Up the side wall of a furnace's gas cabinet runs an exhaust pipe of 38.1 mm, its axis 21 mm off the wall and 56 mm behind the cabinet's front. Design the cover that hides it and steadies its upper end. Heights count from the top of a box below, out of which the pipe rises in a rubber sleeve 60 mm high; at 697, level with the cabinet's roof, the pipe ends in a flange. A pressure switch of 0.18 kg hangs on the cover's outer face, centred on the pipe at 507, by two M3 x 8 screws 98 mm apart, one above the other, through feet 4 mm thick. Its cable enters 32 mm behind the pipe's axis at 507 and its hose at 535, each needing a 12 mm way. One per furnace, 150 a year.

The cover is a shallow channel in 1.5 mm DC01 steel, 100 mm wide, 45 mm deep and 632 mm high. It is open toward the wall and at the foot, and its edges are welded to the cabinet. It starts at 44, so the sleeve's top end is hidden, and ends at 676, below the roof.

The top is folded over and notched 40 mm wide for the pipe. The two tabs that remain stand about 1 mm off the pipe on each side and steady it. The outer face clears the pipe by about 3 mm. The switch's screws point at the pipe: they reach 4 mm in from that face and end about 1 mm short of the pipe, so longer ones must not be used.

Two M3 threads in 1.5 mm sheet would hold only three turns, so each is tapped in a drawn collar 1.2 mm high, which gives five. Two 12 mm holes let in cable and hose. The blank is punched, which also draws the collars, then folded on a brake, welded to the cabinet and powder coated with it.

CAD program (OpenSCAD, mm):

```openscad
// Side duct: the cover over the exhaust pipe.
// z = 0 is its foot, 44 above the top of the box; x = 0 is the cabinet's wall; y = 0 is 6 behind the cabinet's front.

$fn = 96;

eps = 0.01;

SKIN = 1.52;
COLLAR = 1.2;  // height of the collar that is drawn round a thread in sheet
SIDE_DUCT = [45, 100, 632];
DRAUGHT_SWITCH = [SIDE_DUCT.x, SIDE_DUCT.y / 2, 463];
SCREW_M = 3;
SCREWS_APART = 98;
RISER_NOTCH = 40;
DRAUGHT_LEAD = 32;  // beside the riser
DRAUGHT_PORT_Y = 28;
LEAD_HOLE = 12;

function arc(centre, r, from, to, steps = 24) =
    [for (i = [0 : steps])
        let (a = from + (to - from) * i / steps)
        centre + r * [cos(a), sin(a)]];

// Sheet bent from the face into a flange, with an inside radius of one thickness.
module bent(length, t) {
    x1 = SIDE_DUCT.x;
    centre = [x1 - 2 * t, 2 * t];
    linear_extrude(length)
        polygon(concat(
            [[0, 0]],
            arc(centre, 2 * t, -90, 0),
            [[x1, 3 * t], [x1 - t, 3 * t]],
            arc(centre, t, 0, -90),
            [[0, t]]
        ));
}

// A sheet on the x1 side, with flanges folded along y0, y1 and z1.
module tray(t) {
    wide = SIDE_DUCT.y - 4 * t;
    high = SIDE_DUCT.z - 2 * t;

    translate([SIDE_DUCT.x - t, 2 * t, 0])
        cube([t, wide, high]);
    bent(high, t);
    translate([0, SIDE_DUCT.y, 0])
        mirror([0, 1, 0])
            bent(high, t);
    translate([0, 2 * t, SIDE_DUCT.z])
        rotate([-90, 0, 0])
            bent(wide, t);
}

// The switch's frame on the cover's outer face: z points out, y points up.
module on_switch() {
    translate(DRAUGHT_SWITCH)
        rotate([90, 0, 90])
            children();
}

module on_screws() {
    on_switch()
        for (y = [-SCREWS_APART / 2, SCREWS_APART / 2])
            translate([0, y, 0])
                children();
}

difference() {
    union() {
        tray(SKIN);
        on_screws()
            translate([0, 0, -SKIN - COLLAR])
                cylinder(d = SCREW_M + SKIN, h = COLLAR + SKIN / 2);
    }

    // the two tabs steady the riser
    translate([-eps, (SIDE_DUCT.y - RISER_NOTCH) / 2, SIDE_DUCT.z - 3 * SKIN])
        cube([SIDE_DUCT.x + 2 * eps, RISER_NOTCH, 3 * SKIN + eps]);

    on_screws()
        translate([0, 0, -SKIN - COLLAR - eps])
            cylinder(d = SCREW_M, h = SKIN + COLLAR + 2 * eps);

    // for the switch's hose and cable
    on_switch()
        for (y = [DRAUGHT_PORT_Y, 0])
            translate([DRAUGHT_LEAD, y, -SKIN - eps])
                cylinder(d = LEAD_HOLE, h = SKIN + 2 * eps);
}
```
